- Intermediate shaft in the drive that raises a drilling machine's arm; it also carries the overload clutch.
- Heights in mm from the lower end of the lower bearing.
- Ball bearings 6003 (17 x 35 x 10) at 0 to 10 and 78 to 88.
- Driven wheel: module 2, 49 teeth, at 18 to 40, with its axis 66 away.
- Ball carrier at 42 to 57: bore 20, keyway for a 6 mm key; it turns with the shaft.
- Driving wheel: bore 20, bearing on the shaft at 58 to 68. It turns on the shaft only when the clutch slips.
- Three disc springs at 68 to 73.4 press that wheel toward the carrier with 0.76 kN. The shaft must hold both ends of this force.
- Torque: at most 21 N m, where the clutch slips. Speed 604 rpm.
- Runs in an oil bath.
- Quantity: 300 a year.

With 66 mm between the axes and 49 teeth on the wheel, the pinion gets 17 teeth. Its root is only 29 mm across. A loose pinion on a 20 mm shaft would keep 1.7 mm of metal over its keyway, so I cut the teeth on the shaft itself.

They are 26 mm wide and overlap the wheel by 2 mm at each end. At slip they carry 21 N m / 17 mm = 1.24 kN. The pinion's upper face is the carrier's shoulder, and a circlip groove above the springs takes the other end of their force, so none of it reaches the bearings.

The shaft is turned from 20MnCr5, keyseated and hobbed, then case-hardened for the teeth and for the place where the driving wheel slips. That length is ground to 19.97 mm, and the bearing seats to 17.01 mm for a light press fit. A 22 mm collar backs the lower bearing.

The part in CadQuery (millimetres):

```python
"""Idler shaft. The lower end of the lower bearing lies at z = 30, so z is the brief's height plus 30."""

from math import acos, asin, cos, degrees, pi, radians, sin, tan
import cadquery as cq


def polar(r, angle):
    return r * cos(radians(angle)), r * sin(radians(angle))


SLIP = 0.03
TIGHT = 0.01
PRESSURE_ANGLE, BACKLASH, HOB_R = 20, 0.05, 0.25  # in modules: the backlash off each tooth, and the radius at the hob's tip
KEY = {6: (6, 3.5, 2.8)}  # DIN 6885: height, depth in shaft and hub
BEARING = {"6003": (17, 35, 10)}
ABUTMENT = {"6003": 22}  # shoulders at inner rings
SHAFT_CLIP = {20: (19, 1.2)}  # DIN 471: groove, thickness
CAP_H = 108
CAP_FLOOR = 40
LIFT_MODULE = 2
LIFT_SECOND = (17, 49)
LIFT_LOW_Z = 48
LIFT_NUTS_Z = 70
IDLER_KEY = (20, 6, 14, 80)  # shaft, width, length, z
IDLER_SHOULDER, IDLER_SPRING_Z, DISC_SPRING = LIFT_NUTS_Z + 2, 98, (40, 20.4, 1, 1.8)  # outside, inside, thickness, fitted height
IDLER_CLIP_Z = IDLER_SPRING_Z + 3 * DISC_SPRING[3]


def turned(start, *steps):
    """A stepped shaft from z = start; each step is (diameter, z at its end)."""
    profile, z = [(0, start)], start
    for d, end in steps:
        profile += [(d / 2, z), (d / 2, end)]
        z = end
    return cq.Workplane("XZ").polyline([*profile, (0, z)]).close().revolve(360, (0, 0, 0), (0, 1, 0))


def teeth(module, count, z0, z1):
    """Involute teeth, 2.25 modules deep with rounded roots, the first on +x."""
    pitch, step = module * count / 2, 360 / count
    base, root, tip = pitch * cos(radians(PRESSURE_ANGLE)), pitch - 1.25 * module, pitch + module
    root_r = module * (HOB_R + 4 / count)  # the fewer the teeth, the rounder the hob leaves their roots
    middle_r = (2 * base + tip) / 3

    def half(r):
        angle, nominal = acos(min(base / r, 1)), radians(PRESSURE_ANGLE)
        return degrees((pi / 2 - BACKLASH) / count + tan(nominal) - nominal - tan(angle) + angle)

    # where the root fillets meet the root circle and the radial feet of the teeth
    swing = asin(root_r / (root + root_r))
    fillet_top = (root + root_r) * cos(swing)
    fillet_end = half(base) + degrees(swing)

    gear = cq.Workplane("XY", origin=(0, 0, z0)).moveTo(*polar(tip, -half(tip)))
    for k in range(count):
        here, following = k * step, (k + 1) * step
        gear = (
            gear
            .threePointArc(polar(tip, here), polar(tip, here + half(tip)))
            .threePointArc(polar(middle_r, here + half(middle_r)), polar(base, here + half(base)))
            .lineTo(*polar(fillet_top, here + half(base)))
            .tangentArcPoint(polar(root, here + fillet_end), relative=False)
            .threePointArc(polar(root, here + step / 2), polar(root, following - fillet_end))
            .tangentArcPoint(polar(fillet_top, following - half(base)), relative=False)
            .lineTo(*polar(base, following - half(base)))
            .threePointArc(polar(middle_r, following - half(middle_r)), polar(tip, following - half(tip)))
        )
    return gear.close().extrude(z1 - z0)


key_shaft, key_width, key_length, key_z = IDLER_KEY
key_height, key_depth, _ = KEY[key_width]
(journal, _, width), (groove, clip) = BEARING["6003"], SHAFT_CLIP[key_shaft]

shaft = (
    turned(CAP_FLOOR - width, (journal + TIGHT, CAP_FLOOR), (ABUTMENT["6003"], LIFT_LOW_Z), (key_shaft - SLIP, CAP_H), (journal + TIGHT, CAP_H + width))
    .faces("<Z or >Z").edges().chamfer(1)
    .union(teeth(LIFT_MODULE, LIFT_SECOND[0], LIFT_LOW_Z - 2, IDLER_SHOULDER))
)

clip_groove = (
    cq.Workplane("XY", origin=(0, 0, IDLER_CLIP_Z - 0.1))
    .circle(key_shaft / 2).circle(groove / 2)
    .extrude(clip + 0.1)
)
keyseat = (
    cq.Workplane("YZ", origin=(key_shaft / 2 - key_depth, 0, key_z))
    .slot2D(key_length, key_width, 90)
    .extrude(key_height)
)

result = shaft.cut(clip_groove).cut(keyseat)
```
